- Holds a hand-turned turntable down on the deck of a model excavator and carries the spring that gives its friction.
- Datum: the deck's underside on the turning axis. Ribs leave a round space 24 mm across.
- The pivot ends at z = −3.6. It is 11.8 mm across, with a flat 4.8 mm from the axis and an M3 thread 10 mm long from its end. An M3 × 8 screw comes from below; the thread's upper 4.5 mm must stay free.
- A shim, 18 mm across and 0.5 mm thick, lies against the deck. Under it a wave washer, 15.6 × 12.8 mm, must work at 1.5 mm height.
- The turntable rocks on a 13 mm radius. Tilt must stop at about half a degree, where the deck presses on this part with some 21 N.
- It turns with the pivot. 25 needed yearly.

Tilt, spring height and drive all depend on depths in one small part, so I make it a stepped cup. It is PLA, printed small end down. A 45° taper carries it out to the rim without support, and eight walls make it solid.

The rim is 23 mm across and runs 0.2 mm under the deck. Over 13 + 11.5 = 24.5 mm that gap allows 0.47° of tilt. The washer's seat lies 2 mm below the deck, which leaves 1.5 mm under the shim. A 16 mm bore centres the washer, and an 18.6 mm recess clears the shim.

Below is a socket 1.6 mm deep with 0.3 mm of play on the pivot. Its flat takes the slewing torque, so the screw can't be worked loose. The floor is 2.8 mm thick: the screw then enters the thread by 5.2 mm and leaves 4.8 mm free.

The model, in OpenSCAD:

```openscad
// Swivel keeper. Cup on the pivot's end, its rim at z = 0. It carries the wave washer, and its rim holds the disc down against tilting.

$fn = 96;

EDGE = 0.3;  // chamfer on bed edges and hole mouths
LEAD_IN = 0.5;  // chamfer on bores and spigots
M3_HOLE = 3.4;  // ISO 273 medium
FRAME_TOP = 29;
BRACKET_H = 21;
PIVOT_D = 11.8;  // carries 12 mm DIN 988 rings
PIVOT_FLAT = 4.8;  // axis to the flat that drives the keeper
KEEPER_D = 23;
KEEPER_LIFT = 0.2;  // its rim runs so far under the seat, and stops the disc at half a degree of tilt
KEEPER_FLOOR = 2.8;  // under the screw's head
KEEPER_TAPER = 4.6;
KEEPER_SOCKET = 1.6;
KEEPER_PLAY = 0.3;
SHIM_ROOM_D = 18.6;
SHIM_ROOM_H = 0.8;
WAVE_BORE = 16;  // centres the wave washer
WAVE_FITTED = 1.5;  // 1.88 free and 21 N/mm, so it presses with 8 N, and with 12 N at the keeper's stop
SHIM_T = 0.5;
DECK_UNDER = FRAME_TOP + BRACKET_H;
KEEPER_TOP = DECK_UNDER - KEEPER_LIFT;
WAVE_Z = DECK_UNDER - SHIM_T - WAVE_FITTED;
PIVOT_END = WAVE_Z - KEEPER_SOCKET;
KEEPER_T = KEEPER_TOP - PIVOT_END + KEEPER_FLOOR;

wave_seat = WAVE_Z - KEEPER_TOP;
eps = 0.01;

// Section of the socket from x0 to its wall at x1, with the mouth's chamfer at y = 0
module socket_section(x0, x1) {
    polygon([
        [x0, -KEEPER_SOCKET],
        [x1, -KEEPER_SOCKET],
        [x1, -EDGE],
        [x1 + EDGE + eps, eps],
        [x0, eps]
    ]);
}

module socket() {
    intersection() {
        rotate_extrude()
            socket_section(0, (PIVOT_D + KEEPER_PLAY) / 2);
        rotate([90, 0, 0])
            linear_extrude(2 * PIVOT_D, center = true)
                socket_section(-PIVOT_D, PIVOT_FLAT + KEEPER_PLAY / 2);
    }
}

module keeper() {
    difference() {
        rotate_extrude()
            polygon([
                [0, -KEEPER_T],
                [KEEPER_D / 2 - KEEPER_TAPER, -KEEPER_T],
                [KEEPER_D / 2, -KEEPER_T + KEEPER_TAPER],
                [KEEPER_D / 2, 0],
                [0, 0]
            ]);

        // Room for the shim, and the wave washer's seat
        translate([0, 0, -SHIM_ROOM_H])
            cylinder(d = SHIM_ROOM_D, h = SHIM_ROOM_H + eps);
        translate([0, 0, wave_seat])
            cylinder(d = WAVE_BORE, h = -wave_seat + eps);
        translate([0, 0, -SHIM_ROOM_H - LEAD_IN])
            cylinder(r1 = WAVE_BORE / 2, r2 = WAVE_BORE / 2 + LEAD_IN + eps, h = LEAD_IN + eps);

        // Socket for the pivot, with the flat that keeps the slewing torque off the screw
        translate([0, 0, wave_seat])
            socket();
        translate([0, 0, -KEEPER_T - eps])
            cylinder(d = M3_HOLE, h = KEEPER_T + 2 * eps);
        translate([0, 0, -KEEPER_T - eps])
            cylinder(r1 = M3_HOLE / 2 + EDGE + eps, r2 = M3_HOLE / 2, h = EDGE + eps);
    }
}

keeper();
```
